A frame that joins a formed ABS tub to the flat deck above it. Datum: deck's underside, z = 0; x across, y to the rear.

- Deck edges: x = ±218, y = 125, rear corners R50. From (±218, -30) the sides slant in to (±174, -97). Another housing begins at y = -100.
- Tub mouth: x = ±203, y = -82 to 110, front corners cut to the same slant, from (±203, -25.5), R30, to (±165.6, -82), R26; rear corners R35. Its outward lip is 5 wide and 2 thick, with a 3 mm radius beneath.
- Deck threads, M4: (±130, -91), (±212, -18), (±212, 55), (±187, 115), (±66, 119).
- A 3 mm sponge gasket seals lip to deck.
- An antenna bracket takes two M3 screws on the edge at x = -218, at y = 61 and 73, z = -7, reaching 7 mm in.
- Load: about 40 N from the tub. Rain and hosing.
- 30 a year.

The tub's thin lip cannot hold screws or squeeze a gasket evenly, so a thick frame does both. I cut it from ABS sheet like the tub: the two bond well, expand alike and are painted together.

It is 12 mm thick and 14.5 mm wide. That leaves depth for the antenna's blind M3 threads below the lip, and stiffness between screws. The longest gap, 260 mm at the front, also leans on the tub's wall.

A rebate 4 mm deep takes the 2 mm lip and leaves 2 mm for the gasket, squeezed from 3. It reaches 0.5 mm past the lip, for glue. Below it, a 2.5 mm chamfer clears the radius under the lip.

The ten 4.5 mm holes lie outside the gasket, so water that creeps along a screw stays outside.

The part in CadQuery (millimetres):

```python
"""Tub rim."""

import math
import cadquery as cq

CLEAR = {2: 2.4, 2.5: 2.9, 3: 3.4, 4: 4.5}  # clearance hole for each screw
PITCH = {2: 0.4, 2.5: 0.45, 3: 0.5, 4: 0.7, 5: 0.8}
DECK_X, SHOULDER_Y, FLANK = 218, -30, 56.5
REAR_Y, REAR_R = 125, 50
FLANGE_W, FLANGE_T, SCREW_INSET = 15, 12, 6
GROOVE_IN = 9.5
GROOVE_DEEP = 2
TUB_FRONT = -82
TUB_WALL = 2
TUB_LIP_R = 3
RIM_PLAY = 0.5


def flank_x(y, inset=0):
    """Half the deck's width on its slanting flank, inset from the edge."""
    return DECK_X + (y - SHOULDER_Y) / math.tan(math.radians(FLANK)) - inset / math.sin(math.radians(FLANK))


def flank_y(x, inset=0):
    return SHOULDER_Y + (x - flank_x(SHOULDER_Y, inset)) * math.tan(math.radians(FLANK))


def both_sides(spots):
    """The spots and their mirror images in x."""
    return [*spots, *[(-s[0], *s[1:]) for s in reversed(spots) if s[0]]]


def polar(r, *angles):
    return [(r * math.cos(math.radians(a)), r * math.sin(math.radians(a))) for a in angles]


RIM_CORNERS = both_sides([(flank_x(TUB_FRONT - FLANGE_W), TUB_FRONT - FLANGE_W, 22), (DECK_X, SHOULDER_Y, 25), (DECK_X, REAR_Y, REAR_R)])
TUB_X, TUB_BACK = DECK_X - FLANGE_W, REAR_Y - FLANGE_W
TUB_CORNERS = both_sides([(flank_x(TUB_FRONT, FLANGE_W), TUB_FRONT, 26), (TUB_X, flank_y(TUB_X, FLANGE_W), 30), (TUB_X, TUB_BACK, REAR_R - FLANGE_W)])
TUB_SCREWS = both_sides([(130, TUB_FRONT - FLANGE_W + SCREW_INSET), (DECK_X - SCREW_INSET, -18), (DECK_X - SCREW_INSET, 55),
                         *[(DECK_X - REAR_R + x, REAR_Y - REAR_R + y) for x, y in polar(REAR_R - SCREW_INSET, 65)], (66, REAR_Y - SCREW_INSET)])
SIDE_ANTENNA = (108, 2)  # y and z on the side at -x
BRACKET_SCREWS = [(35, -7), (47, -7)]


def outline(corners, inset=0):
    """A pending wire from anticlockwise corners (x, y, radius), set in by inset."""
    spots = [cq.Vector(x, y) for x, y, _ in corners]
    inward = [cq.Vector(0, 0, 1).cross(b - a).normalized() for a, b in zip(spots, spots[1:] + spots[:1])]
    spots = [p + (m + n) * (inset / (1 + m.dot(n))) for p, m, n in zip(spots, inward[-1:] + inward, inward)]
    face = cq.Face.makeFromWires(cq.Wire.makePolygon(spots, close=True))
    for spot, (*_, radius) in zip(spots, corners):
        corner = min(face.Vertices(), key=lambda v: (v.Center() - spot).Length)
        face = face.fillet2D(max(radius - inset, 2), [corner])
    return cq.Workplane(obj=face.outerWire()).toPending()


def tap_depth(d, thread):
    """How deep a blind hole is drilled for this length of thread."""
    return thread + 3 * PITCH[d]


def blind(d, thread):
    """A blind tapped hole down from z = 0."""
    core, end = d - PITCH[d], -tap_depth(d, thread)
    profile = [(0, 0), (d / 2, 0), (d / 2, -thread), (core / 2, -thread), (core / 2, end), (0, end - 0.3 * core)]
    return cq.Workplane("XZ").polyline(profile).close().revolve(360, (0, 0, 0), (0, 1, 0))


BRACKET_PLANE = cq.Plane(origin=(-DECK_X, SIDE_ANTENNA[0], 0), xDir=(0, -1, 0), normal=(-1, 0, 0))
RIM_REBATE, RIM_CHAMFER = GROOVE_DEEP + TUB_WALL, TUB_LIP_R - RIM_PLAY

rim = (
    outline(RIM_CORNERS).extrude(-FLANGE_T)
    .cut(outline(TUB_CORNERS, -RIM_PLAY).extrude(-FLANGE_T))
    .cut(outline(TUB_CORNERS, GROOVE_IN - FLANGE_W).extrude(-RIM_REBATE))
)
ledge = rim.faces("|Z").faces(">Z[-2]").val()
rim = rim.newObject(ledge.innerWires()[0].Edges()).chamfer(RIM_CHAMFER)
rim = rim.cut(cq.Workplane("XY").pushPoints(TUB_SCREWS).circle(CLEAR[4] / 2).extrude(-FLANGE_T))

bracket_hole = blind(3, 8).val()
for x, y in BRACKET_SCREWS:
    rim = rim.cut(cq.Workplane(obj=bracket_hole.moved(BRACKET_PLANE.location * cq.Location((x, y, 0)))))

result = rim
```
